The middle of a 200 W servo motor's casing holds the stator and joins two end shields of 62 mm, whose joint faces are 25 mm apart and which each have a 58 H7 register 2.3 mm deep. The steel stator stack is 54.09 mm across (-0.015, +0.065) and 29.4 mm long; its rear end must lie 0.9 mm in front of the rear joint face, and behind it posts reach out to 52.6 mm diameter. Four M3 tie screws pass from shield to shield on a 53 mm circle, through 3.4 mm notches in the stack's edge, a rating plate needs a place outside, and the stack must neither turn under 1.9 N m nor lose its heat path when the casing reaches 112 °C; 3,000 pieces a year.

Everything but the ends and the bore is the same along the axis, so I saw the frame from a 6063 extrusion. Its section already has four channels for the tie screws and two lands, 0.25 mm proud, one of which takes the rating plate. No long holes are drilled.

The stack must hold by itself, so the bore is 54 JS6 and the frame goes on hot. Aluminium outgrows steel by about 0.057 mm here between 20 and 112 °C; the loosest case starts with 0.065 mm, so a little grip is left. That margin is why the bore's tolerance is so close.

The stack stops on a lip 0.4 mm high. The lip's bore of 53.2 mm clears the posts by 0.3 mm a side. Each end has a spigot 2 mm long. The frame goes on with both spigots left at 58.2 mm, and they are turned to 57.98 js6 when the stack is in, with its winding covered; the model below shows them finished. So they have 0.01 to 0.06 mm of play in the registers, whatever the stack. No size turned beforehand suits every stack: with the smallest stacks the frame stays about 0.05 mm larger once the stack is in, and 57.93 mm would do. But the largest start with up to 0.165 mm, the frame stays about 0.11 mm larger, and the same spigot would come to 58.04 mm and not enter a register of 58.00 to 58.03 mm.

The part in build123d (millimetres):

```python
"""Frame.

Z = 0 is the end of the front spigot, 2 mm in front of the front joint face; Z points to the rear.
A station is a distance along the axis from the motor's mounting face; the front joint face is at 19.5.
"""

from math import cos, radians, sin
from build123d import *

LEAD_IN = 0.4
SLIP = 0.02
CLEARANCE = {2: 2.4, 3: 3.4, 4: 4.5, 5: 5.5}
FRAME_FRONT = 19.5
FRAME_REAR = 44.5
BODY_D, FRAME_D, LAND_ANGLE = 62, 61.5, 40
REGISTER_D = 58
REGISTER_H = 2
FRAME_BORE = 52.8
STOP_BORE = 53.2  # the stator's stop is bored with its seat, to clear the bobbin's posts
TIE_R = 26.5
STATOR_D = 54
STACK_REAR = 43.6


def polar(r, angle):
    return r * cos(radians(angle)), r * sin(radians(angle))


def profile(origin, *corners):
    """Corners (diameter, station, break) as (radius, z, break) of a piece whose origin lies at that station."""
    return [(d / 2, station - origin, size[0] if size else 0) for d, station, *size in corners]


def outline(corners, plane=Plane.XZ):
    """A sketch through corners; each is broken by its third number: a chamfer, or a radius if it is negative."""
    with BuildSketch(plane) as sketch:
        Polygon(*[corner[:2] for corner in corners], align=None)
        for u, v, size in corners:
            if size:
                corner = sketch.vertices().sort_by_distance((u, v, 0))[0]
                chamfer(corner, size) if size > 0 else fillet(corner, -size)
    return sketch.sketch


def within(contour):
    """The half section between a turned contour and the axis."""
    (r0, z0, _), (r1, z1, _) = contour[0], contour[-1]
    return outline([(0, z0, 0)] * (r0 > 0) + contour + [(0, z1, 0)] * (r1 > 0))


def beyond(contour, way):
    """The half section that a bore with its end face takes away; the tool comes from way (1 or -1) along Z."""
    r, z, _ = contour[0]
    return within([(r, z + 2 * way, 0)] + contour)


def outside(contour, way):
    """The half section that turning an outside contour takes away; the tool comes from way along Z."""
    (r0, z0, _), (r1, z1, _) = contour[0], contour[-1]
    return outline([(r0, z0 + 2 * way, 0), *contour, (r1, z0 + 2 * way, 0)])


FRAME_AT, FRAME_END = FRAME_FRONT - REGISTER_H, FRAME_REAR + REGISTER_H
FRAME_SPIGOT_D = REGISTER_D - SLIP  # as finished; left at 58.2 until the stack is in, which stretches the frame
FRAME_REAR_SPIGOT = profile(FRAME_AT, (FRAME_SPIGOT_D - 0.6, FRAME_END), (FRAME_SPIGOT_D, FRAME_END - 0.3),
                            (FRAME_SPIGOT_D, FRAME_REAR), (BODY_D + 2, FRAME_REAR))
FRAME_FRONT_SPIGOT = profile(FRAME_AT, (FRAME_SPIGOT_D - 0.6, FRAME_AT), (FRAME_SPIGOT_D, FRAME_AT + 0.3),
                             (FRAME_SPIGOT_D, FRAME_FRONT), (BODY_D + 2, FRAME_FRONT))
STATOR_SEAT = profile(FRAME_AT, (STATOR_D + 2 * LEAD_IN, FRAME_AT), (STATOR_D, FRAME_AT + LEAD_IN),
                      (STATOR_D, STACK_REAR), (STOP_BORE, STACK_REAR), (STOP_BORE, FRAME_END + 0.5), (FRAME_BORE - 1, FRAME_END + 0.5))


def frame_section():
    """The extrusion: two raised lands for the rating plate, and four channels for the tie screws."""
    with BuildSketch() as section:
        Circle(BODY_D / 2)
        for side in (90, 270):
            Polygon((0, 0), polar(BODY_D, side - 90 + LAND_ANGLE), polar(BODY_D, side + 90 - LAND_ANGLE), align=None, mode=Mode.SUBTRACT)
        Circle(FRAME_D / 2)
        Circle(FRAME_BORE / 2, mode=Mode.SUBTRACT)
        with PolarLocations(TIE_R - 1, 4, 45):
            SlotCenterToCenter(2, CLEARANCE[3], mode=Mode.SUBTRACT)
    return section.sketch


with BuildPart() as frame:
    extrude(frame_section(), FRAME_END - FRAME_AT, dir=(0, 0, 1))
    revolve(outside(FRAME_FRONT_SPIGOT, -1), Axis.Z, mode=Mode.SUBTRACT)
    revolve(outside(FRAME_REAR_SPIGOT, 1), Axis.Z, mode=Mode.SUBTRACT)
    revolve(beyond(STATOR_SEAT, -1), Axis.Z, mode=Mode.SUBTRACT)

result = frame.part
```
